A moulded cover closes a drone's power board against spray mist and hose water. Design the seal between the cover's flange and the flat deck below it. Positions are from the centre of the cover.

- Flange: 100 x 132 mm outside, with 6 mm corners.
- Room inside the cover, to be left free: 87 x 107 mm, with 2 mm corners.
- Four round bosses, 6 mm across, stand 1.4 mm below the flange at x = ±30, y = ±61 mm. They bear on the deck and set the gap.
- The cover is held only at these bosses by M3 screws, so the seal must close under light pressure.
- It comes off for service and goes back on.

One is needed per aircraft: 500 a year.

The bosses fix the gap at 1.4 mm, whatever the screws do. A 2 mm sheet is therefore squeezed by 0.6 mm, or 30%. Solid rubber would push back hard enough at that squeeze to bow the flange between screws, so the material is closed-cell EPDM sponge, which yields easily and takes up no water.

The outline follows the flange and the opening follows the room inside. This leaves a land 6.5 mm wide along the long sides and 12.5 mm at the ends, where the screws are. The holes are 6.4 mm, so the sponge isn't trapped under a 6 mm boss. They leave 1.8 mm to the outer edge and 4.3 mm to the inside.

A flat shape with no detail in its thickness is cut in one stroke on a steel-rule die.

CAD program (FreeCAD, mm):

```python
"""Cover gasket."""

import FreeCAD as App
import Part
from FreeCAD import Vector

BOTH = (-1, 1)
BOARD_L = 84
BOARD_W = 104
GASKET_T = 2
GASKET_HOLE = 6.4
LID_ROOM = (BOARD_L + 3, BOARD_W + 3)
LID_SIZE = (100, 132)
LID_R = 6
LID_SCREWS = [(x * 30, y * 61) for x in BOTH for y in BOTH]


def rounded_plate(length, width, radius):
    plate = Part.makeBox(length, width, GASKET_T, Vector(-length / 2, -width / 2, 0))
    corners = [e for e in plate.Edges if e.BoundBox.ZLength > GASKET_T / 2]
    return plate.makeFillet(radius, corners)


part = rounded_plate(*LID_SIZE, LID_R)
part = part.cut(rounded_plate(*LID_ROOM, 2))
for x, y in LID_SCREWS:
    part = part.cut(Part.makeCylinder(GASKET_HOLE / 2, GASKET_T, Vector(x, y, 0)))

result = part
Part.show(result)
```
